- Job: insulate, hold and seal five straight copper bars in a 1000 V busway section, and lead out their heat.
- Datum: centre of the body; X along the bars, Z up.
- Bars: 580 long, centred, 60 mm high with full-round edges. Four are 6 mm thick, at Y = +20.3, 0, –20.3 and –40.6; the earth bar is 4 mm thick, at Y = +40.6. Each stays bare for 140 mm at both ends.
- Top face: flat for a 150 x 100 mm label at the centre and two of 24 x 94 mm at X = ±132 (first figure along X).
- Underside or sides: clamped to 41 mm strut.
- Room: 125 wide, 115 high.
- Fault: the bars at Y = 0 and –20.3 are driven apart with 35.8 kN each, spread over the covered length; bars reach about 245 °C for a moment.
- Full load: 190 W/m of heat; surface at most 50 K above air.
- Wet, corrosive sites; IP68.
- 2,000 a year.

The body must grip and seal every bar without a gap, so it is poured round them: quartz-filled epoxy, under vacuum, in a steel mould. The filler carries heat and brings the expansion close to copper's.

Bars of 580 mm with 140 mm bare at each end leave a length of 300 mm. A width of 110 mm gives 11.4 mm of cover beside the outer 6 mm bar and 12.4 mm beside the earth bar. A height of 100 mm gives 20 mm above and below.

The webs between the 6 mm bars are 14.3 mm thick. The fault force presses on the resin behind each bar at 35,800 / (60 x 300) = 2 MPa, which is low for this resin.

The surface is 0.42 m² a metre. At about 11 W/m²K, 190 W/m raises it 41 K, so the faces stay plain.

All outer edges have 2 mm bevels, leaving a 296 x 106 mm flat that takes the labels. The mould's sides and ends draw off, so there is no draft. The open, poured face is milled flat.

CAD program (CadQuery, mm):

```python
"""Resin body. Quartz-filled epoxy cast round the bars, edges and corners bevelled. The mould comes apart, so there is no draft."""

import cadquery as cq

BODY_LENGTH = 300
BODY_WIDTH = 110
BODY_HEIGHT = 100
BODY_BEVEL = 2  # on all twelve edges
BAR_HEIGHT = 60
BAR_THICKNESS = 6
EARTH_THICKNESS = 4  # two thirds of a phase, for the earth fault; its bare tip takes 170 N sideways, so it is no handle
BAR_PITCH = 20.3
BARE_END = 140  # plain contact blade for the maker's joint block, without holes
BAR_LENGTH = BODY_LENGTH + 2 * BARE_END
EARTH_Y = 2 * BAR_PITCH
CONDUCTOR_Y = {pole: EARTH_Y - place * BAR_PITCH for place, pole in enumerate(("L1", "L2", "L3", "N"), 1)}


body = (
    cq.Workplane("XY")
    .box(BODY_LENGTH, BODY_WIDTH, BODY_HEIGHT)
    .edges("|Z")
    .chamfer(BODY_BEVEL)
    .faces("<Z or >Z")
    .edges()
    .chamfer(BODY_BEVEL)
)

# the bars run straight through, with solid webs between them
bars = (
    cq.Workplane("YZ")
    .pushPoints([(y, 0) for y in CONDUCTOR_Y.values()])
    .slot2D(BAR_HEIGHT, BAR_THICKNESS, 90)
    .pushPoints([(EARTH_Y, 0)])
    .slot2D(BAR_HEIGHT, EARTH_THICKNESS, 90)
    .extrude(BAR_LENGTH / 2, both=True)
)

result = body.cut(bars)
```
